Needed: the track on which one long side of a pull-out spill tray slides, under a filling station. The same part must serve the left and the right side. The datum is the middle of the tray's length and the underside of its floor.

- Tray: 1900 mm long, side walls straight, 1 mm of side play wanted.
- Support: two cross ties, each 40 mm wide, at −645 and +845 mm. Their tops lie 3 mm below the datum, and the track is welded to them.
- On one side the frame's legs stand 4 mm outside the tray.
- A stop bar lies across both tracks at one end, from −973 to −953 mm.
- Load: 350 N on each track with 40 l in the tray.
- Wet with water-based liquid and rinse water.
- 80 a year.

An angle carries the tray on one leg and guides it with the other. Stock 30 x 30 x 3 mm angle in stainless 304 only needs sawing to length.

The 3 mm thickness fits both gaps. It fills the height between tie and tray, and beside the tray it leaves 1 mm of play in the 4 mm up to the legs.

The clear span between the ties is 1450 mm. If the angle carried the 350 N alone, it would bend by 350 × 1450 / 8 = 63,000 N mm. With a section modulus of about 680 mm³ that is 93 MPa, and it would sag by about 5 mm. The tray's own high sides take part of this.

At 1946 mm the runner reaches 973 mm each way, just to the outer face of the stop bar. It has no holes and is symmetrical about its middle, so turned end for end it fits the other side.

CAD program (OpenSCAD, mm):

```openscad
// Tray runner. z = 0 is its underside, 3 mm below the brief's datum; y = 0 is the outer face of its upright leg.

$fn = 96;

TRAY_L = 1900;
TRAY_T = 2;
TRAY_RUNNER = [30, 3];
TRAY_PLAY = 1;
TRAY_STOP = [20, 10];

w = TRAY_RUNNER[0];
t = TRAY_RUNNER[1];

// Stock section, cut square, about its middle.
module cut_length(length) {
    rotate([90, 0, 90])
        linear_extrude(height = length, center = true)
            children();
}

cut_length(TRAY_L + 2 * (TRAY_T + TRAY_PLAY + TRAY_STOP[0]))
    polygon([[0, 0], [w, 0], [w, t], [t, t], [t, w], [0, w]]);
```
